On top of a robot car a hobby servo swings a distance sensor from side to side. This part joins the two. The datum is the servo's axis at the top face of its horn.
- Horn: a plastic disc 24 mm across, with two 1.7 mm pilot holes 8.5 mm either side of the axis. Its centre screw's head stands 1.8 mm above the face and is 4.2 mm across.
- Sensor: an upright board 45.7 by 21.3 mm facing forward, its middle 13 mm above the datum, stuck on by a foam pad 45 by 21 mm that needs a flat face behind all of it.
- It swings 90 degrees each way, and pupils will twist it by hand against the servo's 0.3 N m.
- 2,000 a year; no tooling money is left for it.

With no money for a tool, I look for a shape that can be bought by the metre. Aluminium angle, 25.4 by 19.05 mm and 1.6 thick, already has the upright face and the foot. Sawn to 52 mm, it needs only three holes.

The taller leg stands up and backs the whole pad, which reaches from 2.5 to 23.5 mm above the horn. Its front face is 11 mm ahead of the axis. That keeps the sensor's weight close in, and leaves 7 mm between the leg and the screws' heads for a driver.

A 6 mm hole clears the head of the horn's centre screw, so the foot lies flat. Two 2.6 mm holes take tapping screws into the horn. A twist of 0.3 N m puts 300 / 17 = 18 N on each, which is little for the aluminium; the plastic horn is the weaker side.

The edges are deburred and the metal is left bare.

The part in CadQuery (millimetres):

```python
"""Sensor bracket. A length of aluminium angle; the origin is on the pan axis, under the foot."""

import cadquery as cq

HORN_SCREW_X = 8.5
TAPPING_CLEAR = 2.6
BRACKET_W, BRACKET_H, BRACKET_FOOT, BRACKET_T, BRACKET_FRONT = 52, 25.4, 19.05, 1.6, -11
BRACKET_BORE = 6

bracket = (
    cq.Workplane("YZ")
    .polyline([
        (BRACKET_FRONT, 0),
        (BRACKET_FRONT + BRACKET_FOOT, 0),
        (BRACKET_FRONT + BRACKET_FOOT, BRACKET_T),
        (BRACKET_FRONT + BRACKET_T, BRACKET_T),
        (BRACKET_FRONT + BRACKET_T, BRACKET_H),
        (BRACKET_FRONT, BRACKET_H),
    ])
    .close()
    .extrude(BRACKET_W / 2, both=True)
    .copyWorkplane(cq.Workplane("XY", origin=(0, 0, BRACKET_T)))
    .pushPoints([(0, 0)])
    .hole(BRACKET_BORE, BRACKET_T)
    .pushPoints([(-HORN_SCREW_X, 0), (HORN_SCREW_X, 0)])
    .hole(TAPPING_CLEAR, BRACKET_T)
)

result = bracket
```
